- Links a welding robot's shoulder to its elbow.
- Datum: shoulder axis, in the plane of both reducers' output faces; x forward, z along the arm.
- Shoulder reducer: 140 mm pilot, 16 M8 on a 104 circle. Elbow reducer at z 590: 94 pilot, 12 M6 on a 70 circle. Screws go in from outside.
- Stop strikers on the inner side: 115 above the shoulder axis, 55 kN; 93 from the elbow axis, at 83 and 117 degrees below forward, 17 kN each. Nothing passes 24 mm inward of the datum plane.
- Each striker carries a polyurethane saddle, whose slot is 28.4 mm wide at the shoulder and 16.4 at the elbow, on one M6 screw.
- Each reducer needs an M10 grease plug inside its face ring, 85 mm in bore at the shoulder and 55 at the elbow.
- 6 mm mastering pins enter the inner side at (27, 100), and 87 from the elbow axis at 100 degrees below forward.
- Two plates on the outside, at (-42, 209) and (-42, 417), need M5 pairs 40 apart.
- A 26 mm cable sleeve runs along the arm. Its clamps, 32 outside the plane at (-20, 82) and (-21, 514), need M5 pairs 46 apart, tilted 12 degrees up and 14 down toward the front.
- Peak moment 1,500 N m; sag matters more than mass.
- Mill travel 640 mm; a gantry machine is available.
- 300 yearly.

Sag governs, so the arm is ductile iron, about 2.4 times as stiff as aluminium at equal walls. Sand casting makes the hollow shape with a core.

Between the hubs it is a closed box, 60 mm deep, about 109 mm wide at the waist, with 7 mm walls. The drive's full 1,500 N m on its section modulus of about 52,500 mm³ gives only 29 MPa. A blow on the shoulder's stop, 55 kN at 115 mm, brings up to 6,325 N m and 120 MPa, about half of the 250 MPa at which common ductile iron yields. The closed section also resists the twist from a load that hangs beside it, and the cable sleeve runs inside.

Each hub has an outer pocket that leaves a 20 mm floor, with the screw heads sunk in it. The pockets open into the hollow, so the sleeve enters and leaves there, past bosses for its clamps. The strikers are cast on, 20 mm high.

At 746 mm the arm exceeds the mill's travel. The gantry machine cuts both hubs in one setting, which keeps their faces in one plane.

The part in CadQuery (millimetres):

```python
"""Lower arm. The origin lies on the shoulder axis, 92 mm inward of the brief's datum plane; y points inward."""

import math
import cadquery as cq

ARM = 590


def near(y, x=0, z=0):
    return cq.Plane((x, y, z), (1, 0, 0), (0, -1, 0))


def far(y, x=0, z=0):
    return cq.Plane((x, y, z), (1, 0, 0), (0, 1, 0))


def polar(r, angle):
    return r * math.cos(math.radians(angle)), r * math.sin(math.radians(angle))


def circle_of(count, across):
    """A screw circle that straddles the axes."""
    return [polar(across / 2, 360 * (k + 0.5) / count) for k in range(count)]


PITCH = {5: 0.8, 6: 1}
TAP_DRILL = {5: 4.2, 6: 5}
CLEAR = {6: 6.6, 8: 9}
LEAD = 0.5  # lead-in chamfer
ZERO_PIN = 6
STOCK = 2.5  # machining stock on castings
POINT = 140  # drill point
THROUGH = 0.5  # how far a drill runs out of a through hole

OUTPUT_60, OUTPUT_60_SPOTS = 140, circle_of(16, 104)
OUTPUT_25, OUTPUT_25_SPOTS = 94, circle_of(12, 70)
ARM_FACE = -92  # both reducers' output faces
STRIKER_LONG, STRIKER_TOP = 26, ARM_FACE + 20
# radius from the joint, half the width of the lug, height of the joint, angle
STRIKERS = [(115, 14, 0, 90), (93, 8, ARM, -83), (93, 8, ARM, -117)]
LUG_DRAFT = 1.2
J2_ZERO = (27, 100)
J3_ZERO = polar(87, -100)  # from the elbow's axis
HUB_R, TOP_R, BACK_R, FRONT_R = 88, 68, 2300, 620
ARM_OUT, ARM_PARTING, ARM_WALL, POCKET_FLOOR = -152, -138, 7, -112
HUB_FACE = ARM_FACE + 3
POCKETS = [((-2, 0), 68, (-27, 112), 37), ((0, ARM), 52, (-28, 488), 34)]  # two circles each
HOLLOW = (119, 494)
HUB_PADS = [((0, 0), 77), ((0, ARM), 54)]
CLAMP_SEAT = -124
CLAMP_SPAN = 46
CLAMPS = [near(CLAMP_SEAT, -20, 82).rotated((0, 0, 12)), near(CLAMP_SEAT, -21, 514).rotated((0, 0, -14))]
CLAMP_SPOTS = [(-CLAMP_SPAN / 2, 0), (CLAMP_SPAN / 2, 0)]
PLATE_SEAT, PLATE_SIZE, PLATE_SPOTS = ARM_OUT - 1, (72, 32), [(-20, 0), (20, 0)]
PLATES = [(-42, 209), (-42, 417)]
DRAIN_SPOTS = [(-42, 132), (-22, 136), (-42, 476), (-22, 472)]  # they take the fixture's screws too


def striker_plane(y, r, z, angle):
    """A plane over a striker, with x pointing away from the joint."""
    u, v = polar(1, angle)
    return cq.Plane((r * u, y, z + r * v), (u, 0, v), (0, 1, 0))


def teardrop(a, ra, b, rb):
    """Two circles and their common tangents."""
    a, b = cq.Vector(*a), cq.Vector(*b)
    way = math.degrees(math.atan2(b.y - a.y, b.x - a.x))
    turn = math.degrees(math.acos((ra - rb) / (b - a).Length))

    def on_a(angle):
        return a + cq.Vector(*polar(ra, way + angle))

    def on_b(angle):
        return b + cq.Vector(*polar(rb, way + angle))

    return (
        cq.Sketch()
        .arc(on_a(turn), on_a(180), on_a(-turn))
        .segment(on_a(-turn), on_b(-turn))
        .arc(on_b(-turn), on_b(0), on_b(turn))
        .segment(on_b(turn), on_a(turn))
        .assemble()
    )


def arm_outline(inset=0):
    """Two hubs, a long convex back and a hollow front, all tangent."""
    low, high = cq.Vector(0, 0), cq.Vector(0, ARM)

    def centre(to_low, to_high):
        v = (to_low ** 2 - to_high ** 2 + ARM ** 2) / (2 * ARM)
        return cq.Vector(math.sqrt(to_low ** 2 - v ** 2), v)

    rear, fore = centre(BACK_R - HUB_R, BACK_R - TOP_R), centre(FRONT_R + HUB_R, FRONT_R + TOP_R)
    a = low + (fore - low).normalized() * (HUB_R - inset)
    b = high + (fore - high).normalized() * (TOP_R - inset)
    c = high + (high - rear).normalized() * (TOP_R - inset)
    d = low + (low - rear).normalized() * (HUB_R - inset)
    return (
        cq.Sketch()
        .arc(a, fore - cq.Vector(FRONT_R + inset, 0), b)
        .arc(b, high + cq.Vector(0, TOP_R - inset), c)
        .arc(c, rear - cq.Vector(BACK_R - inset, 0), d)
        .arc(d, low - cq.Vector(0, HUB_R - inset), a)
        .assemble()
    )


def drafted(sketch, y0, y1, taper, edge, parting):
    """A side view drawn both ways from the parting, with draft and rounded edges."""
    side = cq.Workplane("XZ", origin=(0, parting, 0)).placeSketch(sketch)
    return (
        side.extrude(parting - y0, taper=taper)
        .union(side.extrude(parting - y1, taper=taper))
        .faces("<Y or >Y").edges().fillet(edge)
    )


def spun(face, spots, *profile):
    """Revolves a profile of (radius, height) about the face's normal, at each spot."""
    turned = cq.Workplane("XZ").polyline(profile).close().revolve(360, (0, 0, 0), (0, 1, 0)).val()
    return cq.Workplane(face).pushPoints(spots).eachpoint(lambda loc: turned.moved(loc), True)


def bore(face, d):
    """A seat 3 deep with a lead-in, sunk from the face."""
    r = d / 2
    return spun(face, [(0, 0)], (0, -3), (r, -3), (r, -LEAD), (r + LEAD, 0), (0, 0))


def drill(face, spots, *steps):
    """Equal holes that go in against the face's normal, in steps of (diameter, depth), widest first."""
    profile, top = [(0, 0.5)], 0.5
    for d, depth in steps:
        profile += [(d / 2, top), (d / 2, -depth)]
        top = -depth
    profile.append((0, top - steps[-1][0] / 2 / math.tan(math.radians(POINT / 2))))
    return spun(face, spots, *profile)


def tapped(face, spots, m, depth):
    """Blind threads."""
    return drill(face, spots, (m, depth), (TAP_DRILL[m], depth + 3 * PITCH[m]))


# Outside of the casting
skin = drafted(arm_outline(), ARM_OUT, ARM_FACE, 2, 11, ARM_PARTING)
for (x, z), r in HUB_PADS:
    skin = skin.union(spun(far(0, x, z), [(0, 0)], (0, ARM_FACE - 10), (r + 1, ARM_FACE - 10), (r, HUB_FACE + STOCK), (0, HUB_FACE + STOCK)))
for r, lug, z, angle in STRIKERS:
    skin = skin.union(
        cq.Workplane(striker_plane(ARM_FACE - 3, r, z, angle))
        .placeSketch(cq.Sketch().rect(STRIKER_LONG, 2 * (lug + 0.3)).vertices().fillet(3))
        .extrude(STRIKER_TOP - ARM_FACE + 3, taper=LUG_DRAFT)
    )
for x, z in PLATES:
    skin = skin.union(
        cq.Workplane(near(PLATE_SEAT + 3, x, z))
        .slot2D(PLATE_SIZE[0] + 1, PLATE_SIZE[1] + 1)
        .extrude(3 + STOCK / 2, taper=5)
    )

# Cores: the hollow and the pockets, less the clamps' bosses
hollow = (
    arm_outline(ARM_WALL)
    .push([(0, (HOLLOW[0] + HOLLOW[1]) / 2)])
    .rect(400, HOLLOW[1] - HOLLOW[0], mode="i")
    .reset()
    .vertices()
    .fillet(12)
)
cores = drafted(hollow, ARM_OUT + ARM_WALL, ARM_FACE - ARM_WALL, 2, 5, ARM_PARTING)
for pocket in POCKETS:
    cores = cores.union(drafted(teardrop(*pocket), ARM_OUT - 22, POCKET_FLOOR, 2, 4, ARM_OUT + 2))
for face in CLAMPS:
    cores = cores.cut(spun(face, CLAMP_SPOTS, (0, -14), (9, -14), (8, STOCK / 2), (0, STOCK / 2)))

arm = skin.cut(cores)

# Machined faces
for (x, z), r in HUB_PADS:
    arm = arm.cut(cq.Workplane(far(HUB_FACE, x, z)).circle(r + 2).extrude(10))
arm = arm.cut(cq.Workplane(near(PLATE_SEAT)).circle(1.5 * ARM).extrude(10))
for face in CLAMPS:
    arm = arm.cut(cq.Workplane(face).pushPoints(CLAMP_SPOTS).circle(10).extrude(5))

# Hubs
hub_depth = ARM_FACE - POCKET_FLOOR + THROUGH
arm = (
    arm.cut(bore(far(HUB_FACE), OUTPUT_60))
    .cut(bore(far(HUB_FACE, 0, ARM), OUTPUT_25))
    .cut(drill(near(POCKET_FLOOR), OUTPUT_60_SPOTS, (14.5, 9), (CLEAR[8], hub_depth)))
    .cut(drill(near(POCKET_FLOOR, 0, ARM), OUTPUT_25_SPOTS, (11, 7), (CLEAR[6], hub_depth)))
    .cut(drill(near(POCKET_FLOOR), [(2, -35), (0, ARM)], (10, hub_depth)))
)

# Drains, zero pins and threads
arm = arm.cut(drill(near(ARM_FACE - ARM_WALL), DRAIN_SPOTS, (CLEAR[6], ARM_WALL + THROUGH)))
arm = arm.cut(drill(far(ARM_FACE), [(J2_ZERO[0], -J2_ZERO[1]), (J3_ZERO[0], -ARM - J3_ZERO[1])], (ZERO_PIN, 12)))
for r, lug, z, angle in STRIKERS:
    arm = arm.cut(tapped(striker_plane(STRIKER_TOP, r, z, angle), [(0, 0)], 6, 14))
for face in CLAMPS:
    arm = arm.cut(tapped(face, CLAMP_SPOTS, 5, 9))
for x, z in PLATES:
    arm = arm.cut(drill(near(PLATE_SEAT, x, z), PLATE_SPOTS, (5, ARM_WALL + 1 + THROUGH)))

result = arm
```
